When a robot's control fails, its column runs past the end of travel and pushes a steel slide along a groove in the base. Something between slide and groove end must absorb the blow, once, and is then renewed.

- Groove: an arc of 82 mm middle radius, 17 wide, 9 deep, shut on all sides.
- From the slide's flat face to the centre of the groove's round end (radius 8.5) there are 55°.
- Energy: up to 390 J.
- The slide may travel 20° at most.
- The force should stay near 15 kN, to spare the castings.
- No rebound; oil mist.
- One at each end of the groove; 3,000 a year.

Rubber would throw the column back, and a spring for 390 J does not fit. A bar of soft aluminium yields at a force that rises only as the bar thickens, and stays short.

In 3003-H14, which yields at about 145 MPa, a section of 10.5 × 8 mm gives 12.2 kN at first. As the bar shortens it thickens, and the force grows with its section. The 390 J are taken after 27 mm, or 19° of the 20° allowed, when the section has grown by 45 % and the force is 17.6 kN. So it stays within 3 kN of the 15 asked for.

A bar 13 mm wide would start at 15.1 kN and need only 22 mm, but it would end at 20 kN, 5 kN more than the castings should get.

The section also has to leave room to swell. It fills 84 of the groove's 153 mm². On a length of 79 mm and its round end, the bar can therefore shorten by about 38 mm before the groove is full, 11 mm more than it needs.

The bar follows the arc, square where the slide meets it and rounded to the groove's end. It is a flat shape, laser-cut from 8 mm plate.

CAD program (CadQuery, mm):

```python
"""Stop buffer A1."""

import math
import cadquery as cq


def polar(radius, angles, u=0, v=0):
    return [(u + radius * math.cos(math.radians(a)), v + radius * math.sin(math.radians(a))) for a in angles]


BUFFER_SHEET = 8
BUFFERS = {"A1": (10.5, 55)}  # width, degrees
A1_STOP_RADIUS = 82
A1_STOP_WIDTH = 17


def make_stop_buffer(name):
    """Round at the groove's end; square where the slide strikes it."""
    width, sweep = BUFFERS[name]
    end_radius = A1_STOP_WIDTH / 2 - 0.1

    def side(radius):
        """Start, middle and end of a long side, from the round end to the square one."""
        cosine = (radius**2 + A1_STOP_RADIUS**2 - end_radius**2) / (2 * radius * A1_STOP_RADIUS)
        start = -math.degrees(math.acos(cosine))
        return polar(radius, [start, (start + sweep) / 2, sweep])

    inside = side(A1_STOP_RADIUS - width / 2)
    outside = side(A1_STOP_RADIUS + width / 2)
    return (
        cq.Workplane("XY")
        .moveTo(*inside[0])
        .threePointArc(inside[1], inside[2])
        .lineTo(*outside[2])
        .threePointArc(outside[1], outside[0])
        .threePointArc((A1_STOP_RADIUS, -end_radius), inside[0])
        .close()
        .extrude(BUFFER_SHEET / 2, both=True)
    )


result = make_stop_buffer("A1")
```
